Backbone of a small quadcopter, 10,000 a year. Datum: midway between the motors, at your underside; nose to -x, mm.

Motors sit at (±37, ±47), each on a lobed foot with four M2 holes on a 9 circle; the shaft hangs 1.3 below the foot and carries a clip 3 across there. A bad landing pushes one up with 20 N.

Screws from below: M2 at (-20.6, 0), (15.4, 0) and (-2.6, ±18) for the controller, whose spacers have 3.8 flanges; M1.6 at (-26.8, ±10.5) and (21.6, ±10.5) for deck posts with 3.2 spigots.

A stretched strap, screwed on at (±13.8, ±9.3), pulls an 18 x 12 pack, laid crosswise, against you.

An XT30 plug, 10.2 x 10.2 in plan, starts at x = 33.2, underside at 2.15. Unplugging drags it rearward; your share is 12.5 N. Its bracket screws down at (38.3, ±7.9). A USB-C socket points down through you at x = -14.4.

The landing sets the section. From motor to arm root is 36 mm, so 20 N gives 720 N·mm. A flat 7 x 3 mm arm would reach 69 MPa. A keel below it, growing to 1.2 mm deep toward the root, brings that to about 43 MPa, which glass-filled nylon bears.

Injection moulding in PA6-GF30 gives the many seats in one shot. Pegs 0.6 mm high stand in the hollows of each motor's foot and locate it, and a 3.6 mm hole clears the shaft. Shallow recesses locate the spacer flanges and the deck's spigots. The heads of the motor, controller and post screws are sunk into the underside.

The keels of each side meet in a rail at y = ±13.4, which the pack is pulled against. Small collars standing in the strap's holes give its screws a hard seat, so they do not crush the strap.

The plug lies between a shoulder and a 0.55 mm sill that takes the pull. The sprue has a pad of its own, where nothing seats.

Straight walls in the five windows and the USB opening would drag on the mould. They have 1° of draft like the outer edge, which widens them by 0.05 mm a side over the 3 mm, toward the underside. The sprue is on top, so their cores stand in the lower half and hold the plate there until it is ejected.

CAD program (FreeCAD, mm):

```python
"""Frame plate."""

import math

import FreeCAD as App
import Part
from FreeCAD import Vector

DRAFT = 1  # degrees, on the plate's outer edge, its windows and the USB opening
SIDES = (-1, 1)  # left, right
MOTOR_X, MOTOR_Y = 37, 47
ARM_ANGLE, ARM_W = 50, 7
CORNERS = {"front left": (-1, -1), "rear left": (1, -1), "rear right": (1, 1), "front right": (-1, 1)}
PLATE_T, PLATE_EDGE_R = 3, 0.4
PAD = [(-10.8, 0, 3), (-3.8, 7.2, 2.5), (0, 5, 1.5), (3.6, 7.2, 2.5), (7.2, ARM_W / 2, 3)]  # from the motor's axis toward the body
PLATE_NOSE = [(-29.4, 13.2, 2.5), (-13.7, 13.2, 4)]
PLATE_SIDE = [(-10.1, 20.5, 3), (0, 20.5, 2), (0, 17.1, 0.6), (7.3, 17.1, 5)]
PLATE_TAIL = [(17, 17.2, 2.5), (29.2, 8, 3), (31.8, 8, 2), (34, 10.3, 2), (40.6, 10.3, 2.5), (44.3, 5.4, 1)]
PLATE_WINDOWS = [(0, 0, 17, 19, 3), (-26, 0, 3, 11, 1.4), (24.3, 0, 11.4, 9, 2.5), *[(-21, s * 7.4, 4.6, 7, 2) for s in SIDES]]  # x, y, length, width, radius
KEEL_H, KEEL_W, KEEL_FLANK = 1.2, 6.2, 0.8
KEEL = [(6.5, 0.05), (12, 0.5), (30, KEEL_H), (45.5, KEEL_H)]  # under each arm, deepest where it bends most; from the motor's axis, depth
RAIL_Y, RAIL_L, RAIL_W, RAIL_RAMP = 13.4, 19, 1.8, 25  # the keels of each side meet in a rail, which the pack is pulled against
MOTOR_PEGS, PEG_H = [(-4.9, 0, 2.9), (0, -4.05, 1.3), (0, 4.05, 1.3)], 0.6  # x, y, diameter; they stand in the hollows of the motor's foot, and leave one for its leads
MOTOR_SINK, STACK_SINK, CANOPY_SINK = 1, 0.8, 1.4  # screw heads are sunk into the underside
SHAFT_RELIEF_D = 3.6  # room for the shaft's clip
SPRUE_AT, SPRUE_PAD_D = (17.6, 7.5), 3  # the sprue is cut off on a pad that nothing seats on, under the deck
M2_CLEAR = 2.2
M2_PILOT = 1.7
M16_CLEAR = 1.8
STACK_X, STACK_PITCH = -2.6, 25.5
STACK_R = STACK_PITCH / math.sqrt(2)
SIDE_BOSSES = [(STACK_X, s * STACK_R) for s in SIDES]
END_BOSSES = [(STACK_X + s * STACK_R, 0) for s in SIDES]
POST_X = (-26.8, 21.6)
POST_Y = 10.5
POSTS = [(x, s * POST_Y) for x in POST_X for s in SIDES]
POST_SPIGOT_D = 3.2
SPIGOT_L = 0.5
SPIGOT_PLAY = 0.1
USB_W = 8.9
USB_H = 3.2
XT30_X = 33.2
XT30_Z = 2.15
XT30_L = 10.2
XT30_W = 10.2
XT30_PLAY = 0.1
SILL_H = 0.55
SILL_X = XT30_X + XT30_L + XT30_PLAY
BRACKET_FOOT = 4
BRACKET_TOP = 8.4
BRACKET_SCREWS = [(38.3, s * 7.9) for s in SIDES]
BRACKET_PAD = [(34.2, 9.5, 1.2), (40.4, 9.5, 1.2)]  # on the plate, to lengthen the screws' grip
STRAP_SCREW_X = 13.8
STRAP_SCREW_Y = 9.3
STRAP_COLLAR_D = 3.4
STRAP_COLLAR_H = 1.1
STRAP_SCREWS = [(a * STRAP_SCREW_X, b * STRAP_SCREW_Y) for a in SIDES for b in SIDES]
FOOT_R = 4.5
FOOT_HOLES = [(FOOT_R * math.cos(math.radians(a)), FOOT_R * math.sin(math.radians(a))) for a in range(45, 360, 90)]
SPACER_FLANGE_D = 3.8
SPACER_FLANGE_T = 0.3
SPACER_Z = PLATE_T - SPACER_FLANGE_T  # the lower flanges lie in the plate, and locate the controller
SERVICE_X, SERVICE_PLAY = -14.4, 0.5  # its own USB-C receptacle looks down through the plate, ahead of the pack
M2_LOW = (2, 3.5, 0.8)
M16 = (1.6, 3, 1.1)


def outline(points, z=0, inset=0):
    """A wire at height z around (x, y, corner radius), moved inward by `inset`."""
    if sum(a[0] * b[1] - a[1] * b[0] for a, b in zip(points, [*points[1:], points[0]])) < 0:
        points = points[::-1]
    corners, edges, ends = [Vector(p[0], p[1], z) for p in points], [], []
    for k, p in enumerate(points):
        here = corners[k]
        a, b = (corners[k - 1] - here).normalize(), (corners[(k + 1) % len(points)] - here).normalize()
        half = math.acos(a.dot(b)) / 2
        inward = (a + b).normalize()
        shift = inset if b.cross(a).z > 0 else -inset  # the other way at a hollow corner
        here = here + inward * (shift / math.sin(half))
        r = p[2] - shift
        ends.append((here + a * (r / math.tan(half)), here + b * (r / math.tan(half)), here + inward * (r / math.sin(half) - r)))
    for (start, end, middle), following in zip(ends, ends[1:] + ends[:1]):
        edges.append(Part.Arc(start, middle, end).toShape())
        edges.append(Part.LineSegment(end, following[0]).toShape())
    return Part.Wire(edges)


def both_sides(half):
    """A plan outline from its right half."""
    return [*half, *[(p[0], -p[1], *p[2:]) for p in reversed(half) if p[1]]]


def both_flanks(half):
    """A cross-section (y, z) from its right half."""
    return [*half, *[(-p[0], *p[1:]) for p in reversed(half)]]


def side_view(points, y=0):
    return Part.Face(Part.makePolygon([Vector(px, y, pz) for px, pz in [*points, points[0]]]))


def section(points, x):
    return Part.makePolygon([Vector(x, py, pz) for py, pz in [*points, points[0]]])


def lean(height, angle=DRAFT):
    return height * math.tan(math.radians(angle))


def drafted(points, start, end):
    """A solid with the given outline at height `start`, which narrows upward by the draft."""
    return Part.makeLoft([outline(points, start), outline(points, end, lean(end - start))], True, True)


def rounded_window(x, y, length, width, radius):
    return [(x + a * length / 2, y + b * width / 2, radius) for a, b in ((-1, -1), (1, -1), (1, 1), (-1, 1))]


def turned(profile):
    """A solid of (radius, z) revolved about the z axis."""
    return side_view(profile).revolve(Vector(0, 0, 0), Vector(0, 0, 1), 360)


def spigot(d, z, play=0):
    """A tapered spigot that hangs from height z, or with `play` its seat."""
    r = (d + play) / 2
    return turned([(0, z - SPIGOT_L), (r - lean(SPIGOT_L, 10), z - SPIGOT_L), (r, z), (r, z + 0.2), (0, z + 0.2)])


def arm_place(corner):
    """On the motor's axis at the plate's underside, +x along the arm toward the body."""
    a, b = corner
    angle = math.degrees(math.atan2(-b * math.sin(math.radians(ARM_ANGLE)), -a * math.cos(math.radians(ARM_ANGLE))))
    return App.Placement(Vector(a * MOTOR_X, b * MOTOR_Y, 0), App.Rotation(Vector(0, 0, 1), angle))


ARMS = [arm_place(corner) for corner in CORNERS.values()]


def at(place, x, y=0, z=0):
    return tuple(place.multVec(Vector(x, y, z)))


def plate_outline():
    def pad(corner):
        around = [*reversed(PAD[1:]), PAD[0], *[(x, -y, r) for x, y, r in PAD[1:]]]
        return [(*at(arm_place(corner), x, -y)[:2], r) for x, y, r in around]

    return both_sides([*PLATE_NOSE, *pad((-1, 1)), *PLATE_SIDE, *pad((1, 1)), *PLATE_TAIL])


plate = drafted(plate_outline(), 0, PLATE_T)
plate = plate.makeFillet(PLATE_EDGE_R, [e for e in plate.Edges if e.CenterOfMass.z > PLATE_T - 0.01])
pad_h = BRACKET_FOOT - PLATE_T
added = [Part.Face(outline(both_sides(BRACKET_PAD), PLATE_T)).extrude(Vector(0, 0, pad_h))]
added.append(Part.makeCone(SPRUE_PAD_D / 2, SPRUE_PAD_D / 2 - lean(pad_h, 15), pad_h, Vector(*SPRUE_AT, PLATE_T)))

# Keels and rails underneath
keel = Part.makeLoft([section(both_flanks([(KEEL_W / 2 - KEEL_FLANK * (deep + 0.1) / KEEL_H, -deep), (KEEL_W / 2, 0.1)]), x) for x, deep in KEEL], True, True)
added += [keel.transformed(arm.toMatrix()) for arm in ARMS]
rail = both_flanks([(RAIL_W / 2, -KEEL_H), (RAIL_W / 2 + lean(KEEL_H + 0.1, 90 - RAIL_RAMP), 0.1)])
for side in SIDES:
    added.append(Part.Face(section([(side * RAIL_Y + y, z) for y, z in rail], -RAIL_L / 2)).extrude(Vector(RAIL_L, 0, 0)))
for x, y in STRAP_SCREWS:  # collars that the strap's screws seat on
    added.append(Part.makeCylinder(STRAP_COLLAR_D / 2, STRAP_COLLAR_H, Vector(x, y, -STRAP_COLLAR_H)))
for x, y, d in MOTOR_PEGS:
    for arm in ARMS:
        added.append(Part.makeCone(d / 2, d / 2 - lean(PEG_H, 15), PEG_H, Vector(*at(arm, x, y, PLATE_T))))
plate = plate.multiFuse(added).removeSplitter()

# windows and USB opening, which widen downward by the draft
windows = [*PLATE_WINDOWS, (SERVICE_X, 0, USB_H + 2 * SERVICE_PLAY, USB_W + 2 * SERVICE_PLAY, 1.8)]
plate = plate.cut([drafted(rounded_window(*window), PLATE_T, 0) for window in windows])

feet = [at(arm, x, y)[:2] for arm in ARMS for x, y in FOOT_HOLES]
shafts = [at(arm, 0)[:2] for arm in ARMS]
holes = []
for places, d in (
    (shafts, SHAFT_RELIEF_D),
    (feet, M2_CLEAR),
    (POSTS, M16_CLEAR),
    (SIDE_BOSSES + END_BOSSES, M2_CLEAR),
    (BRACKET_SCREWS + STRAP_SCREWS, M2_PILOT),
):
    holes += [Part.makeCylinder(d / 2, 2 * BRACKET_FOOT, Vector(x, y, -BRACKET_FOOT)) for x, y in places]
plate = plate.cut(holes)

sinks = []
for places, (_, head, _), depth in ((feet, M2_LOW, MOTOR_SINK), (SIDE_BOSSES + END_BOSSES, M2_LOW, STACK_SINK), (POSTS, M16, CANOPY_SINK)):  # counterbores
    sinks += [Part.makeCylinder(head / 2 + 0.1, 2 * depth, Vector(x, y, -depth)) for x, y in places]
plate = plate.cut(sinks)

# Seats of the deck's posts and the controller's spacers
seats = [spigot(POST_SPIGOT_D, PLATE_T, SPIGOT_PLAY).translated(Vector(x, y, 0)) for x, y in POSTS]
for x, y in SIDE_BOSSES + END_BOSSES:
    seats.append(Part.makeCone(SPACER_FLANGE_D / 2 + 0.05, SPACER_FLANGE_D / 2 + 0.2, 2 * SPACER_FLANGE_T, Vector(x, y, SPACER_Z)))
plate = plate.cut(seats)

# Bed of the XT30 plug, between a shoulder that takes the push and a sill that takes the pull
start = XT30_X - XT30_PLAY
bed = [(start, XT30_Z), (SILL_X, XT30_Z), (SILL_X, XT30_Z + SILL_H), (SILL_X + 2, XT30_Z + SILL_H), (SILL_X + 2, BRACKET_TOP), (start, BRACKET_TOP)]
bed_w = XT30_W + 2 * XT30_PLAY
plate = plate.cut(side_view(bed, -bed_w / 2).extrude(Vector(0, bed_w, 0)))

result = plate.removeSplitter()
Part.show(result)
```
